A diagonal brace under a drone's hatch, an 8 mm square carbon tube, needs an anchor at the end bulkhead that takes 500 N of push or pull. Taking the middle of the anchor's slot, on the bulkhead's inner face, as datum, the tube lies flat under the anchor, begins 3.75 mm from that face on the centreline and leaves at 21° to it, to the left at two places and to the right at the other two. The bulkhead is 2.5 mm thick with a slot for a 40 mm wide tongue, and beyond it a 2 mm upright rib runs straight on along the same centreline. Everything is bonded, indoors, and 160 are needed a year.

The load has to pass from a tube into two thin plates that stand at right angles, so the part is mostly glue area. Plywood 2.5 mm thick, cut by laser, bonds well to both.

- The shelf is 56 mm wide and 40 deep. The tube is bonded under it for 36.25/cos 21° = 39 mm, which gives 310 mm² of bond and 1.6 MPa at 500 N.
- At the far edge the tube has drifted 14 mm sideways, and its side reaches about 18 mm from the centreline. With 28 mm on each side, one symmetrical shelf serves left and right.
- A 40 mm wide tongue passes through the bulkhead, reaches 12 mm beyond it and forks over the rib with a 2.2 mm slot, so the brace pulls on the rib as well as on the bulkhead's face.
- The two free corners are rounded to 6 mm.

The part in FreeCAD (millimetres):

```python
"""Brace shelf. Takes a brace's outer end. Its tongue, +y, passes through the end bulkhead and forks over a rib of the nose or tail.
y = 0 is the bulkhead's inner face, and z = 0 the shelf's underside, 1.25 below the middle of the slot."""

import FreeCAD as App
import Part
from FreeCAD import Vector

GLUE = 0.1
RIB = 2
PLATE = 2.5
SHELF = (56, 40)
SHELF_TONGUE = (40, 12)

shelf = Part.makeBox(SHELF[0], SHELF[1], PLATE, Vector(-SHELF[0] / 2, -SHELF[1], 0))
corners = [e for e in shelf.Edges
           if e.BoundBox.ZLength > PLATE / 2 and e.CenterOfMass.x * e.CenterOfMass.x > 1
           and abs(e.CenterOfMass.z - PLATE / 2) < 0.01
           and abs(e.CenterOfMass.y + SHELF[1]) < 0.01]
shelf = shelf.makeFillet(6, corners)

tongue = Part.makeBox(SHELF_TONGUE[0], PLATE + SHELF_TONGUE[1], PLATE, Vector(-SHELF_TONGUE[0] / 2, 0, 0))
slot_width = RIB + 2 * GLUE
slot = Part.makeBox(slot_width, SHELF[1], PLATE, Vector(-slot_width / 2, PLATE - GLUE, 0))

result = shelf.fuse(tongue).cut(slot).removeSplitter()
Part.show(result)
```
